Between a robot's turning deck and the ring gear that drives it, one part must roof in the gears. It turns with both. Distances are from the axis of turning.
- Below: the gear's flat top, 122 mm in radius, with four M10 threads on a 187 mm circle, at 45 degrees to the robot's axes.
- Above: the deck, which stands on the same four points. It brings 5.9 kN down and 100 N·m of torque.
- A fixed shroud ends 3 mm below the gear's top face. Inside, its round sides are 271.5 mm in radius, and its flat front and rear lie 186.5 mm from the axis.
- A camera on the axis looks up through a clear opening of 60 mm.
- A sensor 80 mm left and 150 mm back must detect the deck's home position from below, on the head of an M6 steel screw.
- Light, and without reflections for the camera.
- 200 a year.

The part lies flat between gear and deck, so a plain disc serves. The four M10 screws pass through 11 mm holes and clamp all three together. Most of the load then presses straight through the disc into the gear and bends it little.

A radius of 270 mm covers the gears out to the shroud's round sides, and reaches over its flat front and rear. With 3 mm of height between them the disc never rubs.

Aluminium 6061 at 6 mm weighs about 3.7 kg; steel would weigh nearly three times that. The thickness also gives the home screw a full 6 mm of M6 thread. Being steel in an aluminium disc, its head stands out clearly for the sensor.

The disc is laser-cut, with the 60 mm opening in its middle. Its edges are broken on both sides, and black anodising keeps stray light from the camera.

The part in build123d (millimetres):

```python
"""Turntable."""

import math
from build123d import *

DISC_R, DISC_T = 270, 6
SIGHT_D = 60
SLEW_PCD = (112, 187)
HOME_AT = (-80, -150)
CLEAR = {3: 3.4, 4: 4.5, 5: 5.5, 6: 6.6, 8: 9, 10: 11}


def sin(degrees):
    return math.sin(math.radians(degrees))


def cos(degrees):
    return math.cos(math.radians(degrees))


def ring_of(diameter, count, start=0):
    return [(diameter / 2 * cos(start + 360 * k / count), diameter / 2 * sin(start + 360 * k / count)) for k in range(count)]


DECK_SCREWS = ring_of(SLEW_PCD[1], 4, 45)

with BuildPart() as disc:
    with BuildSketch():
        Circle(DISC_R)
        Circle(SIGHT_D / 2, mode=Mode.SUBTRACT)
        with Locations(*DECK_SCREWS):
            Circle(CLEAR[10] / 2, mode=Mode.SUBTRACT)
        with Locations(HOME_AT):
            Circle(6 / 2, mode=Mode.SUBTRACT)  # for the home flag
    extrude(amount=DISC_T)

result = disc.part
```
